Stop a screwed cover on an outdoor instrument head from being opened by hand. The cover can come to rest at any angle, so it has no notch to catch.

Datum: an M4 tapped hole in a flat lug beside the cover.
- The cover's axis is 72 mm away. At its foot the cover has a bead of 64.5 mm radius, 64.35 mm at its top, which is 3.5 mm above the lug. Above the bead its radius is 62.8 mm.
- The screw is an M4 x 12 socket head, head 7 mm across and 4 mm high, tightened to 1 N·m.

Press on the bead with about 500 N. After one turn of the screw, 0.7 mm, your part must swing clear of the cover without coming off. Rain, -40 to +60 °C; 3,000 a year.

As nothing on the cover can be caught, the clamp holds by friction. It works as a small lever, milled from flat 316 bar in two set-ups, which needs no tool at this size.

A nose 7 mm wide and 4 mm thick reaches 9 mm from the screw. That covers 1.35 mm of the bead and leaves 0.2 mm to the cover's side. Its end is rounded about the screw, so it swings past freely.

The nose's underside is at 3.5 mm and meets the bead first. The heel on the far side is then still 0.2 mm above the lug, and the rest of the sole 0.7 mm. Tightening rocks the clamp onto its heel, so the force cannot bypass the bead. 1 N·m gives about 1,250 N in the screw; with arms of 5.5 and 7.65 mm, some 520 N reach the bead.

The 11 mm round body sinks the screw's head below its top.

CAD program (build123d, mm):

```python
"""Cover clamp. The nose meets the cover's bead first; the screw then rocks the clamp onto its heel. Heights count from the lug."""

from build123d import *

LUG_AT = 72
SCREW_CLEAR = 4.5
BEAD_H = 3.5
BAND_R = 62.8
CLAMP_R, CLAMP_H, NOSE_W, NOSE_TOP, NOSE_BLEND = 5.5, 10, 7, 7.5, 2.2
NOSE_REACH = LUG_AT - BAND_R - 0.2
HEEL_X, HEEL_LIFT, SOLE_LIFT, CLAMP_CBORE, CLAMP_SEAT = 3, 0.2, 0.7, 7.5, 4.3
ON_BASE = (Align.CENTER, Align.CENTER, Align.MIN)


def clamp_outline():
    with BuildSketch() as outline:
        Circle(CLAMP_R)
        Rectangle(NOSE_REACH, NOSE_W, align=(Align.MIN, Align.CENTER))
        fillet(outline.vertices().group_by(Axis.X)[-2], NOSE_BLEND)
        Circle(NOSE_REACH, mode=Mode.INTERSECT)
    return outline.sketch


with BuildPart() as clamp:
    Cylinder(CLAMP_R, CLAMP_H, align=ON_BASE)
    chamfer(clamp.edges().group_by(Axis.Z)[-1], 0.5)
    extrude(Pos(0, 0, BEAD_H) * clamp_outline(), NOSE_TOP - BEAD_H)
    split(bisect_by=Plane.XY.offset(HEEL_LIFT))
    with Locations((-HEEL_X, 0)):
        Box(2 * CLAMP_R, 2 * CLAMP_R, SOLE_LIFT, align=(Align.MIN, Align.CENTER, Align.MIN), mode=Mode.SUBTRACT)
    with Locations((0, 0, CLAMP_H)):
        CounterBoreHole(SCREW_CLEAR / 2, CLAMP_CBORE / 2, CLAMP_H - CLAMP_SEAT)

result = clamp.part
```
